Customers change these gripper fingers themselves, so any finger must fit any carrier without fitting work. There are two on each gripper, 3,000 a year. A finger lies on a flat carrier 24 mm wide that ends 49.8 mm from the gripper's centre. Near the centre, up to 17 mm out, the carrier has a boss 3 mm high. Two 3 mm dowels stand 4.5 mm proud at 34 mm, nominally 16 mm apart across the finger, and M6 screws pass down through the carrier at 24 and 44 mm. The pair must centre round work of 15 mm when each finger is still 0.5 mm from its closed position, and press on it with up to 850 N in all, 425 N from each finger. At most 17 mm of height is free above the carrier.

A flat C45 bar 7 mm thick is enough, milled on two sides. The work's seat and both dowel features are cut in one set-up, because their relation decides how well the work is centred.

The seat is a 15 mm arc centred 0.5 mm beyond the gripper's centre, so the two arcs become one circle at the gripping position. The underside is stepped by 3.15 mm to clear the boss, which leaves a seat 3.85 mm high: 425 / (15 x 3.85) = 7.4 MPa on the work.

One dowel enters a round hole and locates the finger. The other enters a slot 3.03 mm wide and 4 mm long that points at the hole. It only stops rotation, and takes up 0.5 mm either way in the dowels' spacing, so fingers interchange.

Low-head M6 screws sit in counterbores 5.5 mm deep, below the top face and clear of the work.

CAD program (FreeCAD, mm):

```python
"""Finger."""

import FreeCAD as App
import Part
from FreeCAD import Vector
from math import radians, tan

DRILL_POINT, REAM_STOCK = 140, 0.2
WORK_D = 15
GRIP_RESERVE = 0.5  # the work stops each finger this far before its closed position
EDGE = 0.3
M6_CLEAR = 6.6
KEY_X = 34
JAW_PITCH = 20
JAW_SPOTS = [(KEY_X - JAW_PITCH / 2, 0), (KEY_X + JAW_PITCH / 2, 0)]
TOP_W, TOP_START, TOP_END = 24, 0.2, 49.8
BAR_H = 12
BOSS_H = 15
FINGER_DOWEL = (3, 8)
JAW_DOWEL_DEPTH, DOWEL_MOUTH = 3.5, 3.6  # the carrier's holes, N7: the ISO 2338 m6 dowels are pressed in
FINGER_T, FINGER_CHAMFER, FINGER_R, FINGER_STEP_X, FINGER_GAP = 7, 1, 2, 17.8, 0.15
COUNTERBORE_D, COUNTERBORE_DEPTH = 10.4, 5.5  # for DIN 7984 M6
LOCATING_SPOT, CLOCKING_SPOT = Vector(KEY_X, 8, 0), Vector(KEY_X, -8, 0)
LOCATING_DEPTH = FINGER_DOWEL[1] - JAW_DOWEL_DEPTH + 0.2  # E7: the finger slips over an m6 dowel with 0.006 to 0.022 of play
CLOCKING_SLOT_L, CLOCKING_SLOT_W = 4, FINGER_DOWEL[0] + 0.03  # for an ISO 2338 m6 dowel
TOL = 1e-4


def pilot(spot, d, depth):
    """The drilling that goes before a reamer."""
    r = (d - REAM_STOCK) / 2
    depth = depth + 1
    point = Part.makeCone(r, 0, r / tan(radians(DRILL_POINT / 2)), spot + Vector(0, 0, depth))
    return Part.makeCylinder(r, depth, spot).fuse(point)


def ream(part, spot, d, depth, mouth):
    """Cuts a reamed hole with a countersunk mouth upwards from the base face."""
    r = d / 2
    part = part.cut(pilot(spot, d, depth))
    part = part.cut(Part.makeCylinder(r, depth, spot))
    return part.cut(Part.makeCone(mouth / 2, r - EDGE, mouth / 2 - r + EDGE, spot))


def block(x0, x1, width, z0, z1):
    """A block that is centred across Y."""
    return Part.makeBox(x1 - x0, width, z1 - z0, Vector(x0, -width / 2, z0))


def slot(centre, length, width, depth):
    """A slot along Y, extruded upwards."""
    r = width / 2
    a = length / 2 - r
    p1, p2 = centre + Vector(r, -a, 0), centre + Vector(r, a, 0)
    p3, p4 = centre + Vector(-r, a, 0), centre + Vector(-r, -a, 0)
    outline = Part.Wire([
        Part.LineSegment(p1, p2).toShape(),
        Part.Arc(p2, centre + Vector(0, length / 2, 0), p3).toShape(),
        Part.LineSegment(p3, p4).toShape(),
        Part.Arc(p4, centre + Vector(0, -length / 2, 0), p1).toShape(),
    ])
    return Part.Face(outline).extrude(Vector(0, 0, depth))


finger = block(TOP_START, TOP_END, TOP_W, 0, FINGER_T)

# upright edges at the far end
corners = [e for e in finger.Edges
           if e.CenterOfMass.x > TOP_END - TOL and abs(e.CenterOfMass.z - FINGER_T / 2) < TOL]
finger = finger.makeFillet(FINGER_R, corners)

# top edges, except the one at the work
rim = [e for e in finger.Edges
       if e.CenterOfMass.z > FINGER_T - TOL and e.CenterOfMass.x > TOP_START + TOL]
finger = finger.makeChamfer(FINGER_CHAMFER, rim)

finger = finger.cut(block(0, FINGER_STEP_X, TOP_W, 0, BOSS_H - BAR_H + FINGER_GAP))
finger = finger.cut(Part.makeCylinder(WORK_D / 2, FINGER_T + 2, Vector(-GRIP_RESERVE, 0, -1)))

for x, y in JAW_SPOTS:
    finger = finger.cut(Part.makeCylinder(COUNTERBORE_D / 2, COUNTERBORE_DEPTH + 1,
                                          Vector(x, y, FINGER_T - COUNTERBORE_DEPTH)))
    finger = finger.cut(Part.makeCylinder(M6_CLEAR / 2, FINGER_T + 2, Vector(x, y, -1)))

finger = ream(finger, LOCATING_SPOT, FINGER_DOWEL[0], LOCATING_DEPTH, DOWEL_MOUTH)

finger = finger.cut(slot(CLOCKING_SPOT, CLOCKING_SLOT_L, CLOCKING_SLOT_W, LOCATING_DEPTH))
slot_mouth = [e for e in finger.Edges
              if abs(e.CenterOfMass.z) < TOL
              and e.CenterOfMass.distanceToPoint(CLOCKING_SPOT) < CLOCKING_SLOT_L / 2]
finger = finger.makeChamfer(EDGE, slot_mouth)

result = finger.removeSplitter()
Part.show(result)
```
